- Closes the top of a vertical ball-screw lift, steadies the screw's upper end and stops the slide.
- Datum: screw axis; z = 0 at the column's top; mm.
- Column below: 114 wide, y 24 to 40, with M5 threads at (±48, 32) and 4 mm pins at (±36, 32).
- Screw end: 8 mm journal in a 22 × 7 ball bearing, z 0 to 7. A dust cap presses in above it, 4 deep.
- Two ears of the slide rise past the plate to z 14. Their inner faces are at x ±48, and they fill y −26 to 8. At y 1 to 8 an 8.5 mm fillet joins each inner face to the slide's top edge, which is at z −6 when it meets the buffer.
- Rubber buffer, 12 mm across and 6 long, underneath on an M3 stud at (16, −14). A runaway slide pushes it up with 3,000 N at most.
- Front cover, 94 wide, lies on y −22: M3 at x ±30, z 6.
- 60 a year.

The ears decide the outline. In front the plate is 94 mm wide, which passes them with 1 mm a side. At y 14, 6 mm behind them, it steps out to the column's 114 mm.

The fillets at the ears' feet come closer. They would pass square lower edges by only 0.6 mm when the slide meets the buffer, and strike them once it is squashed 1.5 mm. A runaway puts 27 MPa on the rubber and squashes it further, so the lower side edges of the 94 mm part have a 4 mm chamfer. With the buffer down to 1 mm it still clears the fillets by 0.2 mm. It runs on round the inner corners and along the step, and ends 6 mm short of the column.

Twelve millimetres of thickness takes the 7 mm bearing, a 1 mm gap and the cap's 4 mm in one straight bore of 21.98 mm, so the bearing is held by its fit. The pins set that bore over the screw.

At the stop the plate bends most across its screw holes, where 86 mm of full width is left: 3,000 × 46 / 2,060 mm³ = 67 MPa, easy for 6061-T6. The screws are worse off. The plate pries on its back edge, and each takes 3,000 × 54 / (2 × 8) = 10 kN. That is more than a grade 8.8 M5 should carry, so grade 12.9 is needed.

It is milled in two set-ups, and the two cover threads in its front edge are drilled in a jig.

The part in build123d (millimetres):

```python
"""Lift top plate, drawn at its height in the machine: the column's top is at z = 365."""

import math
from build123d import *

PITCH = {2.5: 0.45, 3: 0.5, 4: 0.7, 5: 0.8, 6: 1, 8: 1.25, 10: 1.5, 16: 2}  # ISO 261 coarse
CORE = {2.5: 2.05, 3: 2.5, 4: 3.3, 5: 4.2, 6: 5, 8: 6.8, 10: 8.5, 16: 14}
CLEAR = {3: 3.4, 4: 4.5, 5: 5.5, 6: 6.6, 8: 9, 10: 11}  # ISO 273 medium
SINK = {3: 6.5, 4: 8, 5: 10, 6: 11, 8: 15}
BEARING = {"608": (8, 22, 7, 12.5), "625": (5, 16, 5, 8.5), "7000": (10, 26, 8, 15.1), "6001": (12, 28, 8, 17.1),
           "6800": (10, 19, 5, 12.9), "100x116": (100, 116, 8, 105.6)}  # ISO 15 and thin section: bore, outside, width, inner ring
DOWEL_SLIP_D = 4.05
DRILL_POINT = 140
LEAD_IN = 0.5
TIGHT = 0.02  # comes off a hole that holds a pin or bearing by its fit alone
RAIL_15 = (15, 10, 40, 16, 32, 42, 20, 25)
BASE_T = 15
COLUMN_W, COLUMN_Y, COLUMN_TOP, END_T = 114, (24, 40), 365, 12
COLUMN_MID, COLUMN_SCREW_X, COLUMN_DOWEL_X = sum(COLUMN_Y) / 2, 48, 36
LIFT_COVER_W = 94
LIFT_FRONT = -22
LIFT_COVER_SCREW_X = 30
FOOT_BAR = (12, 16)
CARRIAGE_WING = 7
TOP_BUFFER_AT = (16, -14)
EAR_CHAMFER = 4  # clears the fillets at the ears' feet until the buffer is down to 1 mm


def way(side):
    """The unit vector of "+x", "-z" and so on."""
    return Vector(*[(axis == side[1]) * (1 if side[0] == "+" else -1) for axis in "xyz"])


def on(side, level, *points):
    """Places on the face at that level which looks toward side; points give the other two coordinates."""
    k = "xyz".index(side[1])
    return [Plane((*p[:k], level, *p[k:]), way("+x" if k else "+y"), way(side)).location for p in points or [(0, 0)]]


def at(side, level, point=(0, 0)):
    return on(side, level, point)[0]


def about(size, middle=0):
    return middle - size / 2, middle + size / 2


def turned(*profile, places=(Location(),), mode=Mode.ADD):
    """A profile of (radius, height) revolved about z at each place."""
    with BuildPart() as body:
        with BuildSketch(Plane.XZ):
            with BuildLine():
                Polyline(*profile, close=True)
            make_face()
        revolve(axis=Axis.Z)
    with Locations(*places):
        add(body.part, mode=mode)


def drill(places, d, depth):
    turned((0, 0), (d / 2, 0), (d / 2, -depth), (0, -depth), places=places, mode=Mode.SUBTRACT)


def bore(places, d, depth, lead=LEAD_IN):
    """A seat with a lead-in."""
    turned((0, 0), (d / 2 + lead, 0), (d / 2, -lead), (d / 2, -depth), (0, -depth), places=places, mode=Mode.SUBTRACT)


def blind(places, d, depth, core, more):
    """A tapped or reamed hole, and the drilled hole that runs on under it."""
    point = core / 2 / math.tan(math.radians(DRILL_POINT / 2))
    turned((0, 0), (d / 2, 0), (d / 2, -depth), (core / 2, -depth), (core / 2, -depth - more), (0, -depth - more - point), places=places, mode=Mode.SUBTRACT)


def tap(places, m, depth):
    blind(places, m, depth, CORE[m], math.ceil(2.5 * PITCH[m]))


def counterbore(places, m, depth):
    drill(places, CLEAR[m], depth)
    drill(places, SINK[m], m + 1)


def contour(side, levels, *corners):
    """A plate between two levels along side; a corner's third number is its radius."""
    places = [at(side, levels[0], corner[:2]).position for corner in corners]
    face = Face(Wire.make_polygon(places))
    for place, corner in zip(places, corners):
        if len(corner) > 2:
            face = face.fillet_2d(corner[2], [face.vertices().sort_by_distance(place)[0]])
    extrude(face, amount=levels[1] - levels[0], dir=way(side))


COLUMN_SCREWS = [(x, COLUMN_MID) for x in about(2 * COLUMN_SCREW_X)]
COLUMN_DOWELS = [(x, COLUMN_MID) for x in about(2 * COLUMN_DOWEL_X)]
LIFT_COVER_SCREWS = [[(x, z) for x in about(2 * LIFT_COVER_SCREW_X)] for z in (BASE_T + FOOT_BAR[1] / 2, COLUMN_TOP + END_T / 2)]
WING_Y = (COLUMN_Y[0] - RAIL_15[3] - CARRIAGE_WING, COLUMN_Y[0] - RAIL_15[3])

with BuildPart() as plate:
    top = COLUMN_TOP + END_T
    half = [(LIFT_COVER_W / 2, LIFT_FRONT), (LIFT_COVER_W / 2, WING_Y[1] + 6, 4.5), (COLUMN_W / 2, WING_Y[1] + 6), (COLUMN_W / 2, COLUMN_Y[1])]
    contour("+z", (COLUMN_TOP, top), *half, *[(-x, *rest) for x, *rest in half[::-1]])  # the slide's ears rise past it
    chamfer(plate.edges().filter_by(Axis.Y).group_by(Axis.Z)[0].sort_by(Axis.X)[1:3], EAR_CHAMFER)  # lower side edges between the ears; it runs on along the step
    bore(on("+z", top), BEARING["608"][1] - TIGHT, END_T)
    counterbore(on("+z", top, *COLUMN_SCREWS), 5, END_T)
    drill(on("+z", top, *COLUMN_DOWELS), DOWEL_SLIP_D, END_T)
    drill(on("+z", top, TOP_BUFFER_AT), 3, END_T)
    tap(on("-y", LIFT_FRONT, *LIFT_COVER_SCREWS[1]), 3, 6.5)

result = plate.part
```
